Guests should not see the machinery between a robot's chest and head, so the neck needs a fixed tube round it. Heights count from the top of the metal bridge that carries the neck. The bridge crosses under the tube from side to side. The chest cover closes round the neck from front and back, with a round opening of 36.3 mm radius whose underside is at 18 mm. Inside, the neck turns and sweeps a radius of 33 mm. The head nods about a point at 41 mm, and its hollow underside is a sphere of 42 mm radius about that point. It can nod 25° either way, of which the dance uses 15°. Upright, its lower edge is at 46 mm at the chin and at some 59 mm at the sides and back. Nothing loads the tube but a touch. It is used indoors, and 50 are needed a year.

A tube of 68 mm bore and 72 mm outside fits between the turning neck, with 1 mm to spare, and the chest's opening, with 0.3 mm. It is sintered in PA12 and painted.

It needs no screws. It stands on the bridge, and a bead of 37.5 mm radius lies just under the chest cover's opening. With the bead's top at 17.3 mm and the cover at 18 mm, the tube has 0.7 mm of play and cannot lift out until the chest cover is off. The bead has a sloped underside. Sintered and painted, the bead's height and the cover's can each be 0.3 mm out. With only 0.2 mm of play the bead could then jam the cover; of the 0.7 mm, 0.1 mm is left at worst.

The tube is 53 mm high and so ends 12 mm above the nodding point. Its top corner is then √(36² + 12²) = 38 mm from that point, 4 mm inside the head's hollow. The gap stays the same however the head nods. But the tube's end does not stay hidden under the head's present edge: at the sides and back it stops 6 mm below that edge, and the machinery shows through the slit, which a full nod forward opens to 42 × sin(25.4° + 25°) − 12 = 20 mm at the back. A taller tube can't close it: it would meet the hollow √(42² − 36²) = 21.6 mm above the nodding point, and the edge rises to 32 mm. Nor can it close the slit under the upright head, whose edge is 18 mm above that point: at that height the bracket that carries the head swings out to a radius of 36 mm in a full nod, and would strike the tube. So the head's designer is asked to bring the edge down to 41 mm all round, on the same sphere, and the controller's designer to hold the nod to the dance's 15° before guests; that lifts the edge by 42 × sin 15° = 10.9 mm, 1.1 mm short of the tube's end. Until both are done, the machinery shows: with the edge brought down but the nod not held, a full nod of 25° would still open a slit of 42 × sin 25° − 12 = 6 mm. The upper outer edge is chamfered. The head, with its edge and nod, is not in the model below.

The part in CadQuery (millimetres):

```python
"""Neck sleeve. Stands on the bridge, whose top is at z = 332 here; its bead lies under the chest cover's opening."""

import cadquery as cq

NECK_Z = 373

MINI_PLATE = 3.5  # thickness of the link's ring under the screw heads
MINI_FACE = 6.5  # shoulder to the output face
NECK_FACE = 335
BRIDGE_LOW = NECK_FACE - MINI_FACE + MINI_PLATE - 7
WALL = 2
NECK_BASE = 352
NECK_R = 36
SLEEVE_TOP = NECK_Z + 12
CHAMFER = 1

low, bead = BRIDGE_LOW + 7, NECK_BASE - WALL - 0.7  # the bead's height and the chest cover's can each be 0.3 out

result = (
    cq.Workplane("XZ")
    .polyline([
        (NECK_R - WALL, low),
        (NECK_R, low),
        (NECK_R, bead - 4),
        (NECK_R + 1.5, bead - 2),
        (NECK_R + 1.5, bead),
        (NECK_R, bead),
        (NECK_R, SLEEVE_TOP - CHAMFER),
        (NECK_R - CHAMFER, SLEEVE_TOP),
        (NECK_R - WALL, SLEEVE_TOP),
    ])
    .close()
    .revolve(360, (0, 0, 0), (0, 1, 0))
)
```
